An electronics cabinet has a 2 mm steel front wall with an opening 406 mm wide and 460 mm high, and its door needs a sealed seat behind it. Measure from the opening's middle and the wall's outer face. The door, 400 × 454 × 18 mm, closes flush with the wall and presses its rear rim into foam that is 13 mm wide at the sides, 11.5 mm wide above and below, and 10 mm thick when free. It turns on two pivot screws with M5 threads, above and below it, on an axis 193 mm to the left and 9 mm deep. On the right, the latch's tongue reaches out to 200 mm and pulls forward at a depth of 26.5 mm; the last 7 mm of its face are a ramp. A 60 mm wide bracket on the cabinet's floor is welded to the seat's lower rear edge. The protection class is IP54, and 60 are needed a year.

The seat is a shallow tray, folded from 1.5 mm sheet and welded behind the opening. Its four flanges are 24.5 mm deep and meet the wall's inner face, so its rear side lies 26.5 mm deep, just where the tongue pulls. The foam sits on the front side at 25 mm. The door's rim ends at 18 mm and squeezes it from 10 to 7 mm.

At 413 × 463 mm the tray leaves the door room on every side. The opening in its face is 372 × 426 mm. That leaves a rim 20.5 mm wide at the sides and 18.5 mm above and below: enough for the foam, and for the tongue to reach 14 mm behind it. Half of that is the ramp, which leaves 7 mm of flat hold.

The upper and lower flanges each have a hole for a pressed-in M5 nut on the hinge axis, so the pivots screw straight into the seat. DC01 folds cleanly and welds to the steel wall.

CAD program (FreeCAD, mm):

```python
"""Door frame. The origin is in the middle of its rear side, 26.5 mm behind the wall's outer face; x points right, y down and z into the cabinet."""

import FreeCAD as App
import Part
from FreeCAD import Vector

UP = Vector(0, 0, 1)
BACK = Vector(0, 1, 0)
SIDES = (1, -1)
CLINCH = {4: (5.4, 7.9, 2), 5: (6.4, 8.7, 2), 6: (8.7, 11, 4)}  # hole, body, height
THIN = 1.5
SHEET = 2
DOOR_H = 454
DOOR_GAP = 3
PIVOT_X = -193
PIVOT_Y = 9
DOOR_FRAME, DOOR_OPENING = (413, DOOR_H + 2 * DOOR_GAP + 2 * THIN, 24.5), (372, 426)
DOOR_RECESS = SHEET + DOOR_FRAME[2]


def box(length, width, height, x=0, y=0, z=0):
    """A box centred on x and y, with its low side at z."""
    return Part.makeBox(length, width, height, Vector(x - length / 2, y - width / 2, z))


def folded(length, width, depth, t):
    """A sheet bent down along both sides in x: its outer face lies on z = 0, and bends have an inside radius of t."""

    def rounded(block, top, radius):
        edges = [e for e in block.Edges
                 if abs(e.CenterOfMass.y) < 1e-4 and abs(e.CenterOfMass.z - top) < 1e-4]
        return block.makeFillet(radius, edges)

    outside = rounded(box(length, width, depth, z=-depth), 0, 2 * t)
    inside = rounded(box(length - 2 * t, width, depth - t, z=-depth), -t, t)
    return outside.cut(inside)


def tray(length, width, depth, t):
    """A folded tray: its outer face lies on z = 0 and its flanges point down, with a square relief in each corner."""
    bend, corner = 2 * t, t + 0.3  # the reliefs are filled with seam sealer
    pan = folded(length, width - 2 * bend, depth, t)
    parts = [folded(width, length - 2 * bend, depth, t).rotated(Vector(0, 0, 0), UP, 90)]
    for s in SIDES:
        parts.append(box(t, width - 2 * corner, depth - bend, x=s * (length - t) / 2, z=-depth))
        parts.append(box(length - 2 * corner, t, depth - bend, y=s * (width - t) / 2, z=-depth))
    return pan.multiFuse(parts).removeSplitter()


def slab(length, width, radius, thickness):
    """A plate with rounded corners, its upper face on z = 0."""
    plate = box(length, width, thickness, z=-thickness)
    corners = [e for e in plate.Edges if abs(e.CenterOfMass.z + thickness / 2) < 1e-4]
    return plate.makeFillet(radius, corners)


frame = tray(*DOOR_FRAME, THIN)
frame = frame.cut(slab(*DOOR_OPENING, 6, THIN))
for s in SIDES:
    start = Vector(PIVOT_X, s * DOOR_FRAME[1] / 2 - THIN, PIVOT_Y - DOOR_RECESS)
    frame = frame.cut(Part.makeCylinder(CLINCH[5][0] / 2, 2 * THIN, start, BACK))

result = frame
Part.show(result)
```
